Design the piece that joins the nose strut of a 110 kg unmanned aeroplane to its trailing wheel fork.

Datum: the steering axis, x forward, z = 0 at the strut's cross hole. The strut ends in a stem of 16 diameter from z = -10 to 10, with a shoulder of 20 above it. A 5 mm bolt runs fore and aft through the stem at z = 0 and on into the fork's spring. The fork pivots across the aircraft at x = 30, z = -38, on two flanged bushes of 14 outside diameter; over both flanges there is room for 24. At rest, a crossbar of the fork, 20 high and centred on z = 0, leans on your part at x = 24. The fork swings 8°.

At full travel the wheel pushes up with 900 N and the spring pulls with about 2,060 N. Runway grit and water reach it. We build 60 a year.

Three things have to stay true to each other: the stem's bore, the pivot's bore and the face where the crossbar rests. One milled block of 6061-T6 keeps them so, with the holes drilled and reamed in a jig. A welded bracket would distort.

The upper part is 36 long, 20 high and 22 wide, round a 16 bore. The strut's shoulder sits on its top face, so the wheel's push does not shear the bolt. The bolt, in a 5.1 hole, keeps the piece from turning or dropping off. With the two bush flanges, 22 of width fills the 24 and leaves the running play to the neighbours.

A leg goes down to the pivot. It is narrowest about 20 below the datum, roughly 9.5 x 22. Spring and wheel together bend it there by some 27 N·m, or 82 MPa, far under the 276 at which the alloy yields. The inner corners at the leg's root have a 5.5 radius to keep the stress from peaking. The 14 bore has 4 mm of metal below it.

The model, in CadQuery:

```python
"""Knuckle. Its x and y are the strut's x and z. The spring's bolt pins it to the strut."""

import cadquery as cq

LUG_FILLET = 4.5
STEM_D = 16
PIVOT = (30, -38)
KNUCKLE_X = (-12, 24)
KNUCKLE_HALF = 10
KNUCKLE_T = 22
KNUCKLE_NECK = 13
KNUCKLE_BOLT = 5.1


def middle(thickness):
    return cq.Workplane("XY", origin=(0, 0, -thickness / 2))


(aft, fore), half = KNUCKLE_X, KNUCKLE_HALF
(x, z), neck = PIVOT, KNUCKLE_NECK

side = [
    (aft, half),
    (aft, -half),
    (neck, -half),
    (x - 11, z - 11),
    (x + 11, z - 11),
    (x + 11, z + 8),
    (fore, z + 16),
    (fore, half),
]
knuckle = middle(KNUCKLE_T).polyline(side).close().extrude(KNUCKLE_T)
knuckle = knuckle.edges("|Z").filter(lambda e: e.Center().y < z + 9).fillet(8)
knuckle = (
    knuckle.edges("|Z")
    .filter(lambda e: z + 15 < e.Center().y < 1 - half and e.Center().x > 0)
    .fillet(LUG_FILLET + 1)
)
knuckle = knuckle.faces("<X").edges("|Z").fillet(2)

pivot_hole = middle(KNUCKLE_T).moveTo(*PIVOT).circle(14 / 2).extrude(KNUCKLE_T)
stem_hole = cq.Workplane("XZ", origin=(0, half, 0)).circle(STEM_D / 2).extrude(2 * half + 1)
bolt_hole = cq.Workplane("YZ", origin=(aft, 0, 0)).circle(KNUCKLE_BOLT / 2).extrude(fore - aft)

result = knuckle.cut(pivot_hole).cut(stem_hole).cut(bolt_hole)
```
